In a small solar toy's gearbox, this gear turns the motor's drive through a right angle and passes it to the next wheel. Take the point where the motor's axis crosses the gear's own axis as zero, with z along the gear's axis. The motor pinion has 8 teeth of module 0.4, 20 degrees, profile shift 0.3, tip radius 2.06 mm and root radius 1.22 mm, and lies 3.9 to 7.6 mm out from the gear's axis. The reduction is 4 to 1. The driven wheel has 36 teeth of module 0.4, 20 degrees, profile shift -0.4 and tip radius 7.56 mm. It stands 9 mm away, between z = -0.9 and 0.7. A fixed 1 mm steel pin carries the gear between thrust faces 3.4 mm across at z = -4.2 and 3.45, and a motor stop limits its radius to 7.8 mm. It runs dry at 2,250 rpm with up to 0.25 mN m; 100,000 are needed a year.

Four to one against 8 teeth means 32 face teeth. I mould them in one piece with a 9-tooth pinion, in acetal, which runs dry on steel. The face teeth lie at radii of 6.1 to 7.1 mm, well inside the motor pinion's length, and taper from root to tip so that they draw straight out of the mould. Their tips stop at z = 1.35, which leaves 0.13 mm to the pinion's root.

Tooth load pushes the gear toward its back, so the back stands only 0.1 mm from its thrust face and the mesh hardly opens. The other 0.2 mm of float lies at the far end. There a 2.6 mm hub lengthens the bore to 7.35 mm, so that the disc runs true with 0.1 mm of play on the pin. Three gates feed the disc 4.5 mm from the axis, in dimples 0.3 mm deep, so their scars stay below the back and clear of the thrust face.

The part in CadQuery (millimetres):

```python
"""Crown gear. Drawn from the motor's axis, which its face teeth look down on."""

import math
import cadquery as cq

PRESSURE_ANGLE = 20
MODULE, BACKLASH = 0.4, 0.04
CROWN_TEETH = 32
PINION_TEETH = 9
SHIFT = 0.4
PINION_DEPTHS = (0.85, 1.6)
CROWN_TIP_Z, CROWN_ROOT_Z, CROWN_DISC, CROWN_PINION_Z = 1.35, 2.25, 1.1, -1.5
CROWN_TOOTH = [(6.1, 0.72, 0.38), (7.1, 1.2, 0.26)]  # radius, width at the root, width at the tip
GEAR_HUB_D = 2.6
GEAR_HUB_LENGTH = 2.5
GATE_AT, GATE_DIMPLE_D, GATE_DIMPLE_DEPTH, GATES = 4.5, 2, 0.3, 3  # the scars of the gates lie below a gear's back
AXLE_D = 1
AXLE_PLAY = 0.1
BORE_LEAD_IN = 0.1


def polar(radius, angle):
    return radius * math.cos(math.radians(angle)), radius * math.sin(math.radians(angle))


def gear(plane, module, teeth, backlash, shift, addendum, dedendum):
    """The outline of involute teeth, the first on +X."""
    pressure, pitch = math.radians(PRESSURE_ANGLE), module * teeth / 2
    base, tip, root = pitch * math.cos(pressure), pitch + module * (addendum + shift), pitch - module * (dedendum - shift)
    middle = (base + tip) / 2

    def flank(radius, angle, side):
        roll = math.acos(min(1, base / radius))
        half = (math.pi / 2 + 2 * shift * math.tan(pressure) - backlash / module) / teeth + math.tan(pressure) - pressure - math.tan(roll) + roll
        return polar(radius, angle + side * math.degrees(half))

    step = 360 / teeth
    outline = plane.moveTo(*flank(root, 0, -1))
    for angle in (k * step for k in range(teeth)):
        outline = (
            outline.lineTo(*flank(base, angle, -1))
            .threePointArc(flank(middle, angle, -1), flank(tip, angle, -1))
            .threePointArc(polar(tip, angle), flank(tip, angle, 1))
            .threePointArc(flank(middle, angle, 1), flank(base, angle, 1))
            .lineTo(*flank(root, angle, 1))
            .threePointArc(polar(root, angle + step / 2), flank(root, angle + step, -1))
        )
    return outline.close()


def tooth_section(radius, root, tip):
    return (
        cq.Workplane("YZ", origin=(radius, 0, 0))
        .polyline([(-root / 2, CROWN_ROOT_Z), (-tip / 2, CROWN_TIP_Z), (tip / 2, CROWN_TIP_Z), (root / 2, CROWN_ROOT_Z)])
        .close()
        .val()
    )


tooth = cq.Solid.makeLoft([tooth_section(*section) for section in CROWN_TOOTH], True)
teeth = cq.Workplane("XY").polarArray(0, 0, 360, CROWN_TEETH).eachpoint(tooth)

disc = cq.Workplane("XY", origin=(0, 0, CROWN_ROOT_Z)).circle(CROWN_TOOTH[-1][0] + 0.1).extrude(CROWN_DISC)

pinion = gear(
    cq.Workplane("XY", origin=(0, 0, CROWN_PINION_Z)), MODULE, PINION_TEETH, BACKLASH, SHIFT, *PINION_DEPTHS
).extrude(CROWN_ROOT_Z - CROWN_PINION_Z)

hub = cq.Workplane("XY", origin=(0, 0, CROWN_PINION_Z)).circle(GEAR_HUB_D / 2).extrude(-GEAR_HUB_LENGTH)

crown = disc.union(teeth).union(pinion).union(hub)

# The bore of a gear that runs on an axle, and the dimples for the gates in its back
crown = (
    crown.faces(">Z")
    .workplane(origin=(0, 0, 0))
    .hole(AXLE_D + AXLE_PLAY)
    .faces("<Z")
    .edges(cq.selectors.RadiusNthSelector(0))
    .chamfer(BORE_LEAD_IN)
    .faces(">Z")
    .workplane(origin=(0, 0, 0))
    .polarArray(GATE_AT, 0, 360, GATES)
    .circle(GATE_DIMPLE_D / 2)
    .cutBlind(-GATE_DIMPLE_DEPTH)
)

result = crown
```
